A cupboard has two doors but only one lock, in the right door. This part makes that lock hold the left door as well.
- Both doors are stainless sheet, 1.2 mm thick, with their free edges folded 20 mm back from the front. The folds' outer faces stand 2 mm either side of the cupboard's middle.
- The part belongs to the left door, at the height of the handles, 515 mm above the base. Above it, a magnet bracket begins at 595 mm.
- The right door opens first and shuts last, and must not rub on the part.
- With the right door locked, the left one stays shut against a pull of 80 N near its free edge.
- Hands reach past it to a bottle inside, so no edge may cut.
- Quantity: 100 a year.

The left door can be held by the right one if something on it reaches behind its neighbour. A small angle does that. It is laser cut from 2 mm stainless steel 430, bent once and welded to the left door.

The 18 mm leg lies against the inside of the left door's fold and laps it by 14 mm, enough for a weld. The 24 mm leg crosses the gap and ends 18.8 mm right of the middle, well past the right door's fold. It runs 2 mm behind that fold, so the doors don't rub, and the left one can move only those 2 mm and the lock's own play when the right one is locked.

It is 60 mm long. A pull of 80 N acts 6.4 mm from the weld leg: 80 x 6.4 / (60 x 2² / 6) = 13 MPa, which is little. The part is tumbled before welding to take the burrs off its edges.

The part in CadQuery (millimetres):

```python
"""Door tongue. Reaches from the left door behind the right one, so that the lock holds both.

The origin is the middle of the 24 mm leg's back face. Seen from the cupboard's front,
x runs to the left, y down and z forward.
"""

import cadquery as cq

LIP = 20
CAM_T = 2
TONGUE_W = 24

x = TONGUE_W / 2

# Sheet bent up at one end of its width
result = (
    cq.Workplane("XZ")
    .polyline([
        (-x, 0),
        (x, 0),
        (x, LIP - 2),
        (x - CAM_T, LIP - 2),
        (x - CAM_T, CAM_T),
        (-x, CAM_T),
    ])
    .close()
    .extrude(60 / 2, both=True)
    .edges(cq.selectors.NearestToPointSelector((x - CAM_T, 0, CAM_T)))
    .fillet(CAM_T)
    .edges(cq.selectors.NearestToPointSelector((x, 0, 0)))
    .fillet(2 * CAM_T)
)
```
